One corner of a robot's top frame has no post, because a laser scanner must see out past it. Something slim behind the scanner has to hold that corner up.

- It stands upright between two 2 mm metal decks whose facing sides are 106 mm apart.
- Each deck has one 5.5 mm hole on its axis, for an M5 screw from outside.
- It presses the decks apart with up to 150 N, and ties them together when the robot shakes.
- The scanner's centre is 79 mm away. The part may hide at most 10 degrees of its view.
- Open to rain.
- 20 a year.

View sets the upper limit: 10 degrees at 79 mm is a width of 13.8 mm. A round bar of 12 mm hides 8.7 degrees, whichever way it is turned.

Load hardly matters. Beside the M5 thread 93 mm² are left, so 150 N makes 1.6 MPa. The thread sets the lower limit instead: 12 mm leaves a 3.5 mm wall round it.

The part is 6061 bar of its own diameter, faced to 106 mm, with both ends drilled and tapped in the lathe. Only the length needs care, because it sets the decks' spacing. The threads are 12 mm deep and the drill goes 4 mm deeper for the tap. Both ends have a 0.5 mm chamfer. It is anodised against the rain.

The part in CadQuery (millimetres):

```python
"""Bay strut. Behind the spinning scanner, it carries the corner of the top frame that has no post."""

import cadquery as cq

PITCH = {3: 0.5, 4: 0.7, 5: 0.8, 6: 1, 12: 1.75}
LEAD = 0.5  # lead-in chamfers
MID_Z = 600
TOP_Z = 710
SHEET = 2
DECK_TOP = MID_Z + SHEET
STRUT_D = 12
STRUT_L = TOP_Z - SHEET - DECK_TOP
STRUT_THREAD = 12
STRUT_DRILL = STRUT_THREAD + 4

strut = cq.Workplane("XY").circle(STRUT_D / 2).extrude(STRUT_L).edges("%CIRCLE").chamfer(LEAD)
for end in ("<Z", ">Z"):
    strut = strut.faces(end).workplane().cboreHole(5 - PITCH[5], 5, STRUT_THREAD, depth=STRUT_DRILL)

result = strut
```
